The last tilting link of a robot's wrist swings between two cheeks 92 mm apart and carries the reducer that turns the tool. From the point where tilt axis (y) and tool axis (z, tool downward) cross, the tilt reducer's output ends at y = 39, is 66 mm across with six M6 threads on a 30 mm circle and a dowel on 54 mm, and drives with up to 127 N m; a trunnion with a 42 mm pilot and four M4 on 51 mm seats at y = -42. Below, a shaft sleeve with a 38 mm pilot and three M4 on 46 mm seats at z = -61, the tool reducer with a 54 mm case and six M4 on 66 mm seats at z = -85, and a pair of mitre gears meshes in grease at the crossing; spray and scale surround it, and 300 are built a year. A steel ring, 40 mm across with a 16 mm bore and 4 mm thick, lies under the heads of the tilt reducer's six screws. A 5 mm pin at x = 10, y = 40 reaches up from the tool's air union to z = -78 and must be held there, so that the union doesn't turn.

Three bores must meet at one point, or the mitre gears run badly. A one-piece A356 sand casting round one core, its seats machined from three sides, keeps them in one body.

The body is a drum 84 mm wide, which leaves 4 mm to each cheek, with a round neck down to the tool reducer. The output's seat is bored first, together with a 16 mm datum bore on the tilt axis. The trunnion's seat and the lower seats are then cut from that bore.

The tilt drive bolts on from inside, through a 9 mm wall. Six M6 at 13.2 kN hold 0.15 × 6 × 13.2 × 15 mm = 178 N m by friction, against 127. Bare heads would press 13.2 kN / 44 mm² = 300 MPa into the wall, well over the yield of A356 even in T6, and the preload would be lost. The steel ring under them spreads the load to 79.2 kN / 850 mm² = 93 MPa, so it must not be left out. The output's pilot alone centres the housing, so its dowel gets a radial slot: it sets the angle without fighting the pilot.

The gear room is 41 mm across, bored through the trunnion's seat, so one mitre gear goes in from that side and its mate from below. Two plugged M10 holes let grease in and out.

CAD program (FreeCAD, mm):

```python
"""Tilt housing."""

import math

import FreeCAD as App
import Part
from FreeCAD import Vector

X, Y, Z = Vector(1, 0, 0), Vector(0, 1, 0), Vector(0, 0, 1)
STOCK = 3  # on machined faces of castings
LEAD = 0.8  # lead-in of bores in castings
PITCH = {3: 0.5, 4: 0.7, 5: 0.8, 6: 1, 8: 1.25, 10: 1.5, 12: 1.75, 16: 2}
CLEAR = {3: 3.4, 4: 4.5, 5: 5.5, 6: 6.6, 8: 9, 10: 11, 16: 18}
DOWEL = (6, 16)  # clocks one link on the next
DOWEL_SLOT = (DOWEL[0] + 0.05, 2)  # width and straight length of a radial slot for it


def at(origin, axis=Z):
    """A place whose z points along axis."""
    return App.Placement(Vector(origin), App.Rotation(Z, axis))


def around(centre, axis, pcd, count, start=0):
    """A bolt circle: count holes, or holes at the listed angles."""
    u, v = (Y, Z) if abs(axis.x) > 0.9 else (X, Z) if abs(axis.y) > 0.9 else (X, Y)
    angles = [360 * k / count for k in range(count)] if isinstance(count, int) else count
    return [Vector(centre) + (u * math.cos(math.radians(start + a)) + v * math.sin(math.radians(start + a))) * (pcd / 2) for a in angles]


def polar(radius, angle):
    return radius * math.cos(math.radians(angle)), radius * math.sin(math.radians(angle))


def spun(points, place=App.Placement()):
    """A profile of (radius, z) or (radius, z, corner radius), revolved about the z of place."""
    spots = [Vector(p[0], 0, p[1]) for p in points]
    corners = []
    for i, p in enumerate(points):
        spot = spots[i]
        if len(p) == 2:
            corners.append([spot])
            continue
        r = p[2]
        before = (spots[i - 1] - spot).normalize()
        after = (spots[(i + 1) % len(spots)] - spot).normalize()
        half = before.getAngle(after) / 2
        middle = (before + after).normalize()
        reach = r / math.tan(half)
        corners.append([spot + before * reach, spot + middle * (r / math.sin(half) - r), spot + after * reach])
    edges = []
    for corner, following in zip(corners, corners[1:] + corners[:1]):
        if len(corner) == 3:
            edges.append(Part.Arc(*corner).toShape())
        edges.append(Part.LineSegment(corner[-1], following[0]).toShape())
    solid = Part.Face(Part.Wire(edges)).revolve(Vector(0, 0, 0), Z, 360)
    solid.Placement = place
    return solid


def slot(start, end, width, axis, depth):
    """A round-ended slot between two centres on the face that axis points out of."""
    along = (end - start).normalize() * (width / 2)
    side = axis.cross(along)
    wire = Part.Wire([
        Part.LineSegment(start - side, end - side).toShape(),
        Part.Arc(end - side, end + along, end + side).toShape(),
        Part.LineSegment(end + side, start + side).toShape(),
        Part.Arc(start + side, start - along, start - side).toShape(),
    ])
    return Part.Face(wire).extrude(axis * -depth)


# Machined features: each function gives the list of solids to take away.
# spots lie on the finished face, axis points out of it;
# above is metal that stands over the face and goes too.


def drilled(axis, spots, d, depth, above=0, turn=0):
    """Round holes; turn sets where their seams lie."""
    holes = [Part.makeCylinder(d / 2, depth + above, Vector(p) - axis * depth, axis) for p in spots]
    if turn:
        holes = [hole.rotated(Vector(p), axis, turn) for hole, p in zip(holes, spots)]
    return holes


def reamed(axis, spots, d, depth, above=0):
    return drilled(axis, spots, d, depth, above)


def zero_hole(way, spot):
    """With its axis at zero, this hole and its mate in the next link stand side by side and take the two pins of the mastering gauge"""
    return reamed(way, [spot], 4, 7, 2)


def dowel_slot(axis, centre, pcd, angles):
    """Over the first of a reducer's dowel holes: the pilot alone centres the link, and the dowel, which is free along the radius, only clocks it."""
    width, length = DOWEL_SLOT
    start, end = [around(centre, axis, pcd + way * length, angles)[0] for way in (-1, 1)]
    return [slot(start, end, width, axis, DOWEL[1] / 2 + 1)]


def tapped(axis, spots, m, depth, above=0, pitch=0, core=0, turn=0):
    pitch = pitch or PITCH[m]
    return drilled(axis, spots, m, depth, above, turn) + drilled(axis, spots, m - pitch, core or depth + 3 * pitch, above, turn)


def bored(axis, spots, d, depth, above=0):
    """An H7 seat with a lead-in."""
    r = d / 2
    side = [(r + LEAD, 0), (r, -LEAD), (r, -depth), (0, -depth)]
    if above:
        side = [(r + LEAD, above)] + side
    return [spun([(0, above)] + side, at(p, axis)) for p in spots]


def sunk(axis, spots, d, depth, above=0):
    """A counterbore, a round pocket or a round facing."""
    return drilled(axis, spots, d, depth, above)


def faced(axis, centre, size, above):
    box = Part.makeBox(size[0], size[1], above, Vector(-size[0] / 2, -size[1] / 2, 0))
    box.Placement = at(centre, axis)
    return [box]


# Strain wave units
J5_UNIT = {"output": 66, "face": 27, "output_pcd": 30, "output_screws": 6, "dowels": (54, [0, 180])}  # size 25
J6_UNIT = {"pcd": 66, "screw": 4, "screws": 6, "case": 54}  # size 17
SIDE_Y = 66
TILT_Y = 42
TRUNNION_PILOT, TRUNNION_PCD, MOUTH_Z = 42, 51, -85
INPUT_PILOT, INPUT_PCD, INPUT_SEAT_Z, INPUT_SCREWS = 38, 46, 61, 3  # the sleeve of the J6 input shaft; its seat lies this far under the wrist centre
STAY_PIN, STAY_AT = (5, 35), (10, 40)  # keeps the air union from turning: diameter, length; beside the J6 axis and toward the far side
STAY_SLOT = (STAY_PIN[0] + 0.1, 8, 5)  # its slot in the tilt housing: width, straight length from the mouth, depth
TILT_CUTS = {
    "near face": faced(-Y, (0, -TILT_Y, -18), (130, 170), STOCK + 1),
    "trunnion seat": bored(-Y, [-Y * TILT_Y], TRUNNION_PILOT, 10),
    "datum bore": bored(Y, [Y * (SIDE_Y - J5_UNIT["face"])], 16, 13, above=STOCK + 3),  # bored with the J5 output's seat; the trunnion's seat is cut from it
    "gear room": sunk(-Y, [Y * (10 - TILT_Y)], TRUNNION_PILOT - 1, TILT_Y + 20),
    "trunnion screws": tapped(-Y, around(-Y * TILT_Y, Y, TRUNNION_PCD, 4, 45), 4, 11),
    "far face": faced(Y, (0, TILT_Y, -18), (130, 170), STOCK + 1),
    "J5 output seat": bored(Y, [Y * TILT_Y], J5_UNIT["output"], J5_UNIT["face"] - SIDE_Y + TILT_Y),
    "J5 output screws": drilled(Y, around(Y * (SIDE_Y - J5_UNIT["face"]), Y, J5_UNIT["output_pcd"], J5_UNIT["output_screws"]), CLEAR[6], 13),
    "mouth": faced(-Z, (0, 0, MOUTH_Z), (110, 110), 6),
    "J6 seat": bored(-Z, [(0, 0, MOUTH_Z)], J6_UNIT["case"], -MOUTH_Z - INPUT_SEAT_Z),
    "input sleeve seat": bored(-Z, [-Z * INPUT_SEAT_Z], INPUT_PILOT, INPUT_SEAT_Z - 7),
    "input sleeve screws": tapped(-Z, around(-Z * INPUT_SEAT_Z, Z, INPUT_PCD, INPUT_SCREWS), 4, 9),
    "J6 screws": tapped(-Z, around((0, 0, MOUTH_Z), Z, J6_UNIT["pcd"], J6_UNIT["screws"]), J6_UNIT["screw"], 13),
    "J5 dowel": dowel_slot(Y, Y * (SIDE_Y - J5_UNIT["face"]), *J5_UNIT["dowels"]),
    "grease inlet": tapped(Z, [Z * 53.5], 10, 11, 2, pitch=1, core=38, turn=45),
    "grease outlet": tapped(Vector(*polar(1, 150), 0), [(*polar(43, 150), -68)], 10, 11, 3, pitch=1, core=19),  # the grease reaches it through the input shaft's bearings
    "J5 zero": zero_hole(X, (52.5, -30, 0)),
    "J6 zero": zero_hole(Y, (0, TILT_Y, MOUTH_Z + 7)),
}


def tilt_body():
    half = TILT_Y + STOCK
    end = 54 - half * math.tan(math.radians(3))
    drum = spun([(0, -half), (end, -half, 8), (54, 0), (end, half, 8), (0, half)], at((0, 0, 0), Y))
    neck = spun([(0, MOUTH_Z - 3.5), (44, MOUTH_Z - 3.5), (44, -70, 20), (40, -50, 20), (40, -10), (0, -10)])
    return drum.fuse(neck).removeSplitter()


def tilt_room():
    across = Part.makeCylinder(18, TILT_Y + STOCK + 27, Y * 27, -Y)
    down = spun([(0, MOUTH_Z - 6), (22, MOUTH_Z - 6), (22, -INPUT_SEAT_Z - STOCK, 2), (16, -INPUT_SEAT_Z - STOCK), (15.5, -10), (0, -10)])
    return across.fuse(down)


housing = tilt_body().cut(tilt_room())
for tools in TILT_CUTS.values():
    for tool in tools:
        housing = housing.cut(tool)

stay_start = Vector(STAY_AT[0], TILT_Y, MOUTH_Z - STAY_SLOT[1])
stay_end = Vector(STAY_AT[0], TILT_Y, MOUTH_Z + STAY_SLOT[1])
housing = housing.cut(slot(stay_start, stay_end, STAY_SLOT[0], Y, STAY_SLOT[2]))

result = housing.removeSplitter()
Part.show(result)
```
